- Closes the box of a drone motor's speed controller and holds the board and a heat sink in place.
- Datum: middle of the box's underside. The lower half is 33.5 × 17.5 mm at its rim, at height 7, with walls 1.1 mm thick.
- Its −y side has two loops at x = ±9.5, with openings 5.2 mm wide and bars, 0.2 mm off the wall, whose undersides are at height 8.2. The lid hooks in there at a slant and swings down 10°.
- Its +y side has a barb, 1.25 mm out, 6.8 mm wide at its flat underside at height 3.2 and slightly wider above.
- Board: 30.8 × 14.8 mm, top face at height 4.6, corners free of parts; it must not rattle.
- Heat sink: a 21 × 11.5 mm plate that has to lie open to the air at height 12, with a 0.9 mm flange along each long side whose top is at 10.9. Pads between it and the board's transistors press it upward and the board down.
- Leads up to 2.2 mm leave at both ends.
- 93 °C inside. Opened only for repairs, without tools if possible. 6,000 a year.

No screws fit in a box this small, so the lid hooks in on one side and snaps on the other. It is moulded in PC-ABS, which keeps its shape at 93 °C and can flex.

Two lugs on the −y side go under the loops. On the +y side a 14 mm wide tongue runs from the top down to height 1.4, with an eye for the barb. I leave out the wall behind it, so it bends over nearly 8 mm. Even so, passing the barb strains its root by about 3%, which is near the limit for this plastic. That suits a lid opened only for repairs, and it has to be tested. The eye runs out through the top, so the mould needs no slide.

A post in each corner ends 0.1 mm over the board and also centres the lid in the lower half. The pads lift the lid by its 0.2 mm of play, so the posts then stand 0.3 mm over the board; it is the pads that keep it from rattling. The 1.1 mm top has a 21.5 × 12 mm window: the sink's plate lies flush in it, and its flanges bear against the underside. The ends are open up to height 9 for the leads.

CAD program (FreeCAD, mm):

```python
"""ESC lid."""

from math import radians, tan
import FreeCAD as App
import Part
from FreeCAD import Vector

CASE_L, CASE_W, CASE_SEAM, CASE_H, CASE_WALL, CASE_R, DRAFT = 33.5, 17.5, 7, 12, 1.1, 1.2, 1
SHUT_OFF = 3.5  # the lean of edges along which the mould's halves shut on each other
CASE_MOUTH_W, CASE_MOUTH_Z, CASE_EDGE_R = 13, (4.6, 9), 0.3
LATCH_W = 14
LATCH_T = 1.1
LATCH_FOOT = 1.4
BARB_W = 6.8
BARB_Z = 3.2
LATCH_PLAY = 0.2
HINGE_X = 9.5
LUG_W = 4.8
LUG_OUT = 0.9
LUG_H = 1
RIB_OUT = 1.4
ESC_BOARD_T = 1.2
ESC_BOARD_Z = 3.4
SINK_L = 21
SINK_W = 11.5
SINK_PLAY = 0.25


def rounded_rectangle(length, width, radius, z):
    """A wire around the z axis, at the height z."""
    x, y = length / 2 - radius, width / 2 - radius
    arcs = [
        Part.makeCircle(radius, Vector(cx, cy, z), Vector(0, 0, 1), angle, angle + 90)
        for cx, cy, angle in ((x, y, 0), (-x, y, 90), (-x, -y, 180), (x, -y, 270))
    ]
    edges = []
    for arc, following in zip(arcs, arcs[1:] + arcs[:1]):
        edges += [arc, Part.makeLine(arc.Vertexes[-1].Point, following.Vertexes[0].Point)]
    return Part.Wire(edges)


def tapered(length, width, radius, depth, draft=DRAFT):
    """A rounded block from the seam up (+) or down (-), that narrows by the draft."""
    lean = abs(depth) * tan(radians(draft))
    start = rounded_rectangle(length, width, radius, CASE_SEAM)
    end = rounded_rectangle(length - 2 * lean, width - 2 * lean, radius - lean, CASE_SEAM + depth)
    return Part.makeLoft([start, end], True, True)


def case_body(depth, inset=0):
    """The case's outside, or its room, from the seam up (+) or down (-)."""
    body = tapered(CASE_L - 2 * inset, CASE_W - 2 * inset, CASE_R - 0.7 * inset, depth)
    rim = [e for e in body.Edges if abs(e.CenterOfMass.z - CASE_SEAM - depth) < 0.01]
    return body.makeFillet(CASE_EDGE_R, rim)


def side_profile(*points):
    """An outline (y, z) on the case's middle plane."""
    corners = [Vector(0, y, z) for y, z in points]
    return Part.Face(Part.makePolygon(corners + corners[:1]))


def drafted(width, widest, draft=DRAFT):
    """A slab across x that narrows by the draft, above and below the height where it is widest."""
    half, lean = width / 2, CASE_H * tan(radians(draft))
    right = [(half - lean, widest - CASE_H), (half, widest), (half - lean, widest + CASE_H)]
    outline = right + [(-x, z) for x, z in reversed(right)]
    corners = [Vector(x, -CASE_W, z) for x, z in outline]
    return Part.Face(Part.makePolygon(corners + corners[:1])).extrude(Vector(0, 2 * CASE_W, 0))


def flared(width, z):
    """A slab across x that has this width at the height z, and widens upward for the mould's shut-off."""
    return drafted(width + 2 * (CASE_H - z) * tan(radians(SHUT_OFF)), CASE_H, SHUT_OFF)


def latch_eye():
    """It runs out through the top, so that the mould needs no slide."""
    corner = Vector(-LATCH_W / 2, CASE_W / 2 - 1.5 * CASE_WALL, BARB_Z - LATCH_PLAY)
    eye = Part.makeBox(LATCH_W, 5 * CASE_WALL, CASE_H, corner)
    return eye.common(flared(BARB_W + 2.5 * LATCH_PLAY, BARB_Z))


def latch_room():
    """The lid has no wall behind the latch, so the latch bends over its whole height."""
    back, face, ceiling = CASE_W / 2 - 2 * CASE_WALL, CASE_W / 2 + LATCH_PLAY, CASE_H - CASE_WALL
    lean = (ceiling - CASE_SEAM) * tan(radians(SHUT_OFF))
    profile = side_profile((back, 0), (face + CASE_SEAM * tan(radians(DRAFT)), 0), (face, CASE_SEAM), (face - lean, ceiling), (back, ceiling))
    room = profile.translated(Vector(-LATCH_W, 0, 0)).extrude(Vector(2 * LATCH_W, 0, 0))
    root = [e for e in room.Edges if e.CenterOfMass.z > ceiling - 0.01 and e.CenterOfMass.y > face - lean - 0.01]
    room = room.makeFillet(CASE_WALL / 2, root)  # the latch's root
    return room.common(drafted(LATCH_W + 1 + 2 * lean, CASE_SEAM, SHUT_OFF))


def case_mouths():
    return [
        Part.makeBox(3 * CASE_WALL, CASE_MOUTH_W, CASE_MOUTH_Z[1] - CASE_MOUTH_Z[0], Vector(x - 1.5 * CASE_WALL, -CASE_MOUTH_W / 2, CASE_MOUTH_Z[0]))
        for x in (-CASE_L / 2, CASE_L / 2)
    ]


def lid_posts():
    """A post in each corner limits how far the board can lift, and locates the lid."""
    length, width, board = CASE_L - 2 * CASE_WALL - RIB_OUT, CASE_W - 2 * CASE_WALL - RIB_OUT, ESC_BOARD_Z + ESC_BOARD_T + LATCH_PLAY / 2
    upper = tapered(RIB_OUT + 0.4, RIB_OUT + 0.4, CASE_EDGE_R, CASE_H - CASE_SEAM - CASE_WALL / 2, -DRAFT)
    lower = tapered(RIB_OUT - LATCH_PLAY, RIB_OUT - LATCH_PLAY, CASE_EDGE_R, board - CASE_SEAM, 3 * DRAFT)
    posts = []
    for x in (-0.5, 0.5):
        for y in (-0.5, 0.5):
            top = upper.translated(Vector(x * (length + 0.4), y * (width + 0.4), 0))
            tip = lower.translated(Vector(x * (length - LATCH_PLAY), y * (width - LATCH_PLAY), 0))
            posts.append(top.fuse(tip))
    return posts


wall, height = CASE_W / 2, CASE_H - CASE_SEAM
back = wall + LATCH_T + 2 * LATCH_PLAY
latch = side_profile((wall - 0.5, LATCH_FOOT), (back - 0.1, LATCH_FOOT), (back, CASE_SEAM), (back - 0.1, CASE_H - 0.8), (back - 0.9, CASE_H), (wall - 0.5, CASE_H))
lid = latch.translated(Vector(-LATCH_W, 0, 0)).extrude(Vector(2 * LATCH_W, 0, 0))
lid = lid.common(drafted(LATCH_W, CASE_SEAM))
lid = lid.fuse(case_body(height)).removeSplitter()
lid = lid.cut(case_body(height - CASE_WALL, CASE_WALL))
for mouth in case_mouths():
    lid = lid.cut(mouth)
lid = lid.cut(latch_room())
lid = lid.cut(latch_eye())
lugs = [
    Part.makeBox(LUG_W, 2 * LUG_OUT, LUG_H, Vector(x - LUG_W / 2, -wall - LUG_OUT, CASE_SEAM))
    for x in (-HINGE_X, HINGE_X)
]
lid = lid.multiFuse(lugs).removeSplitter()
lid = lid.multiFuse(lid_posts()).removeSplitter()
# the heat sink's window
window = Part.Face(rounded_rectangle(SINK_L + 2 * SINK_PLAY, SINK_W + 2 * SINK_PLAY, CASE_EDGE_R, CASE_H))
lid = lid.cut(window.extrude(Vector(0, 0, -CASE_WALL)))

result = lid.removeSplitter()
Part.show(result)
```
